Two side plates form the bracket of a robot's leg. They need a tie just below the actuator that hangs between them. Points are (out from the swivel axis, up from the body's underside), in mm.

- The plates' inner faces are 64 apart.
- Each plate has holes for M4 screws at (110, 306), (180, 306) and (215, 245).
- Two cables lie across the top of the tie, no lower than about 315 up.
- When the swivel gives its peak of 120 N m, the plates are pushed opposite ways along the leg by up to 1.6 kN. The tie shares this with the housings and a second tie.
- Eight a year; indoor use.

Two of the screws lie level and the third drops away at 60°, so the tie becomes an angle: a level arm under the actuator and a sloping arm down the front. One bent piece resists the plates' racking better than three separate spacers, which would each turn on their own screws.

The arms are 14 mm thick at their ends, which puts an M4 thread 7 mm from either face. The threads run 13 mm in from each flank. The top lies at 313 mm, below the cables, and the inner corner has a 9 mm radius.

At this number it is milled from a block of 7075-T6; a casting would need a pattern for eight pieces. A pocket of 52 x 44 mm, 3.5 mm deep, takes about 20 g out of the sloping face. It stops short of the screws, so the threads keep their full wall.

CAD program (FreeCAD, mm):

```python
"""Upper web."""

import math
import FreeCAD as App
import Part
from FreeCAD import Vector

CHEEK_IN = 32
# outline, screws, pocket from and to
PROFILE = [(0, 0), (-42, -73), (-30, -80), (13, -23, -9), (82, -14), (82, 0)]
SCREWS = [(-31, -68), (4, -7), (74, -7)]
START, END = 14, 66
WEB_POCKET = (44, 3.5, 5)  # across, depth, corner
SIDE_THREAD = 13


def tangents(belt):
    """The straight runs of a belt: start, end, normal, and the centre and radius of the circle that follows."""
    circles = [(Vector(c[0], c[1], 0), c[2] if len(c) > 2 else 0) for c in belt]
    runs = []
    for (c0, r0), (c1, r1) in zip(circles, circles[1:] + circles[:1]):
        along = c1 - c0
        heading = math.atan2(along.y, along.x) + math.asin((r0 - r1) / along.Length)
        normal = Vector(math.sin(heading), -math.cos(heading), 0)
        runs.append((c0 + normal * r0, c1 + normal * r1, normal, c1, r1))
    return runs


def outline(belt):
    runs = tangents(belt)
    edges = []
    for (start, end, normal, centre, radius), after in zip(runs, runs[1:] + runs[:1]):
        edges.append(Part.LineSegment(start, end).toShape())
        if radius:
            middle = normal + after[2]
            middle.normalize()
            edges.append(Part.Arc(end, centre + middle * radius, after[0]).toShape())
    return Part.Face(Part.Wire(edges))


def make_upper_web():
    """X down its face, Y out of it."""
    across, depth, corner = WEB_POCKET
    body = outline(PROFILE)
    body.translate(Vector(0, 0, -CHEEK_IN))
    body = body.extrude(Vector(0, 0, 2 * CHEEK_IN))

    pocket = Part.makeBox(END - START, depth, across, Vector(START, -depth, -across / 2))
    corners = [e for e in pocket.Edges if abs(e.CenterOfMass.y + depth / 2) < 1e-6]
    tools = [pocket.makeFillet(corner, corners)]

    for s in (-1, 1):
        for x, y in SCREWS:
            tools.append(Part.makeCylinder(4 / 2, SIDE_THREAD, Vector(x, y, s * CHEEK_IN), Vector(0, 0, -s)))
    return body.cut(tools)


result = make_upper_web()
Part.show(result)
```
